- The arm's side of a lamp's friction tilt joint. Wires pass through it.
- Datum: the tilt axis z, with z = 0 at the middle of a friction ring, 26.6 × 22.4 × 3.4 mm, shared with the other half.
- Arm: an M13 × 1 nipple, 13 mm long, along x at y = 10, z = 7.25. It seats at x = 63.
- An M6 screw on the axis clamps with 540 N through an 18 mm washer at z = 14. Its head is 21 mm across.
- The other half has two stop faces 139° apart, between 5.5 and 11 mm radius, starting at z = −0.5. Travel is 105°. At mid-travel the middle of the gap between them is at 334.5°, counted from x towards y. Its cup and foot turn below z = −0.5, within 26.5 mm of the axis.
- Wires: a 6.2 mm cord ends inside and three 2 mm cores go on, through a 6.6 mm sleeve. One M3 earth terminal on bare metal.
- Load: 7.2 N m against the stops.
- 3,000 a year.

A hollow shape with a curved wire passage, a recess and a stop in one piece suits zinc die casting, and zinc also takes the threads.

The body is a cup of 15 mm radius with a recess for half the ring. Its rim stays 0.5 mm short of the middle plane, so the ring alone carries the clamping. The wires go round a central boss, which is drilled 6.2 mm for the screw.

A tail leads to the arm. Its cored passage widens outwards so that a slide can draw it, and its end is tapped M13 × 1 for 15 mm, deeper than the nipple.

The stop is a lug that spans 34° and reaches 2.5 mm past the middle plane: 139 − 34 = 105° of travel. At 8.2 mm radius, 7.2 N m is 880 N, or 39 MPa of shear on its 23 mm² root.

A pad beside the boss is tapped M3 for the earth screw. Outer draft is 1.5°, inner draft 2.5° in the cup and at least 1.1° in the passage.

The part in CadQuery (millimetres):

```python
"""Pivot arm half."""

from math import cos, radians, sin, tan
import cadquery as cq

NIPPLE_D = 13
NIPPLE_PITCH = 1
NIPPLE_TAPPED, TAIL_DRILLED = 15, 17.5
NIPPLE_DRILL = NIPPLE_D - NIPPLE_PITCH
CUP_R, CUP_H, CUP_GAP = 15, 14, 0.5
CUP_MID = (CUP_GAP + CUP_H) / 2  # the parting line
ROOM_R, ROOM_H, BOSS_R = 11, 11, 5.5
DRAFT_OUT, DRAFT_IN = 1.5, 2.5
RING_D = 26.6
RING_H = 3.4
TAIL_Y, TAIL_L, TAIL_R, NOSE_R = 10, 63, 11, 7
WIRE_BORE = 6.6
WEB = 4
SWEEP_R = 26.5  # the tail is cut back where the foot passes
SLEEVE_L = 15
SLEEVE_IN_TAIL = 6
JACKET_END = SLEEVE_IN_TAIL + SLEEVE_L
HEAD_TILT = 47  # between the arm's end and the head's axis
TILT_RANGE = [-35, 70]
LUG_SPAN = 34
LUG_H = 2.5
SCREW_HOLE = 6.2
DISC_D = 21
BOND_AT, BOND_R, BOND_Z, BOND_ROOM, BOND_TAPPED, BOND_DRILLED = 265, 7.9, 5, 6.4, 6, 7  # earth screw on a bare pad in the arm's half
M3 = 3
LUG_AT = 270 + HEAD_TILT + sum(TILT_RANGE) / 2  # the stops lie opposite the wires


def polar(r, angle):
    return r * cos(radians(angle)), r * sin(radians(angle))


def slope(angle):
    return tan(radians(angle))


def turned(*outline):
    """A solid of revolution about z, from (radius, z) corners."""
    return cq.Workplane("XZ").polyline(outline).close().revolve(360, (0, 0, 0), (0, 1, 0))


def sector(inner, outer, start, span, z, depth):
    """A sector of a ring, from z down by depth, narrowing with the inner draft."""
    mid, end = start + span / 2, start + span
    outline = (
        cq.Workplane("XY", origin=(0, 0, z))
        .moveTo(*polar(inner, start))
        .threePointArc(polar(inner, mid), polar(inner, end))
        .lineTo(*polar(outer, end))
        .threePointArc(polar(outer, mid), polar(outer, start))
        .close()
        .val()
    )
    foot = outline.offset2D(-depth * slope(DRAFT_IN), "intersection")[0]
    foot = foot.moved(cq.Location((0, 0, -depth)))
    return cq.Workplane(obj=cq.Solid.makeLoft([outline, foot]))


def drafted(outline, thickness):
    """An outline of a pivot half, drafted both ways from the parting."""
    return (
        cq.Workplane("XY", origin=(0, 0, CUP_MID))
        .polyline(outline)
        .close()
        .extrude(thickness / 2, both=True, taper=DRAFT_OUT)
        .faces("<Z or >Z")
        .edges()
        .fillet(1)
    )


def cup():
    rim = CUP_R - (CUP_H - CUP_MID) * slope(DRAFT_OUT)
    body = turned((0, CUP_GAP), (rim, CUP_GAP), (CUP_R, CUP_MID), (rim, CUP_H), (0, CUP_H))
    return body.edges(">Z").fillet(2)


def cup_room(*ribs):
    """The ring's recess and the room for the wires round the screw's boss, crossed by ribs (start angle, span, height of their face)."""
    seat = RING_H / 2
    lean = (ROOM_H - seat) * slope(DRAFT_IN)
    room = turned(
        (0, -CUP_H), (SWEEP_R + CUP_H, -CUP_H), (SWEEP_R, CUP_GAP), (RING_D / 2 + 0.2, CUP_GAP), (RING_D / 2 + 0.15, seat), (ROOM_R, seat),
        (ROOM_R - lean, ROOM_H), (BOSS_R, ROOM_H), (BOSS_R - lean, CUP_GAP), (0, CUP_GAP),
    ).rotate((0, 0, 0), (0, 0, 1), 225)
    for start, span, z in ribs:
        room = room.cut(sector(BOSS_R - 1.5, ROOM_R + 1, start, span, ROOM_H, ROOM_H - z))
    room = room.union(turned((ROOM_R - 0.2, CUP_GAP), (RING_D / 2, CUP_GAP), (RING_D / 2, seat), (ROOM_R - 0.1, seat)))  # the ring passes the ribs
    return room.edges(">Z").fillet(0.8)


TAIL = cq.Location(cq.Plane(origin=(0, TAIL_Y, CUP_MID), xDir=(0, 1, 0), normal=(1, 0, 0)))
BOND_PAD = (*polar(BOND_R, BOND_AT), BOND_Z)


def tail_core():
    """The wire passage, as cast, along the tail."""
    core = turned((0, 2), (WIRE_BORE / 2 - 0.3, 2), (WIRE_BORE / 2 + 0.2, JACKET_END), (NIPPLE_DRILL / 2 - 0.8, 32), (NIPPLE_DRILL / 2 - 0.2, TAIL_L), (0, TAIL_L))
    return cq.Workplane(obj=core.val().moved(TAIL))


def cored_hole(diameter):
    """Two tapered pins that meet at the parting leave stock for the drill."""
    return turned((0, 0), (diameter / 2 - 0.3, 0), (diameter / 2 - 0.65, CUP_MID), (diameter / 2 - 0.3, CUP_H), (0, CUP_H))


def arm_half_casting():
    tail = (
        cq.Workplane("XZ")
        .moveTo(0, TAIL_L)
        .lineTo(TAIL_R, TAIL_L)
        .lineTo(TAIL_R, 36)
        .tangentArcPoint((NOSE_R, 3), relative=False)
        .tangentArcPoint((0, -2.5), relative=False)
        .close()
        .revolve(360, (0, 0, 0), (0, 1, 0))
        .faces(">Z")
        .edges()
        .chamfer(0.6)
    )
    web = drafted([(0, 0), polar(CUP_R - 0.5, -55), (32, 3), (32, TAIL_Y), (0, TAIL_Y)], WEB)
    washer_seat = cq.Solid.makeCone(DISC_D / 2 + 0.5, DISC_D / 2 + 2, 4, cq.Vector(0, 0, CUP_H), cq.Vector(0, 0, 1))
    bond_room = cq.Solid.makeCone(BOND_ROOM / 2, BOND_ROOM / 2 + BOND_Z * slope(DRAFT_IN), BOND_Z, cq.Vector(*BOND_PAD), cq.Vector(0, 0, -1))
    stop_lug = sector(BOSS_R + 0.3, ROOM_R - 0.5, LUG_AT - LUG_SPAN / 2, LUG_SPAN, CUP_GAP, CUP_GAP + LUG_H)
    return (
        cup()
        .union(cq.Workplane(obj=tail.val().moved(TAIL)))
        .union(web)
        .cut(cq.Workplane(obj=washer_seat))
        .cut(cup_room((LUG_AT - LUG_SPAN / 2 - 5, LUG_SPAN + 10, CUP_GAP), (BOND_AT - 22, 44, BOND_Z)))
        .cut(tail_core())
        .cut(cored_hole(SCREW_HOLE))
        .cut(cq.Workplane(obj=bond_room))
        .union(stop_lug)
    )


tail_end = cq.Workplane("YZ", origin=(TAIL_L, TAIL_Y, CUP_MID))
bond_pad = cq.Workplane("XY", origin=BOND_PAD)

half = (
    arm_half_casting()
    .cut(cq.Workplane("XY").circle(SCREW_HOLE / 2).extrude(2 * CUP_H, both=True))
    .cut(tail_end.circle(NIPPLE_D / 2).extrude(-NIPPLE_TAPPED))
    .cut(tail_end.circle(NIPPLE_DRILL / 2).extrude(-TAIL_DRILLED, combine=False))
    .cut(bond_pad.circle(M3 / 2).extrude(BOND_TAPPED))
    .cut(bond_pad.circle((M3 - 0.5) / 2).extrude(BOND_DRILLED, combine=False))
)

result = half
```
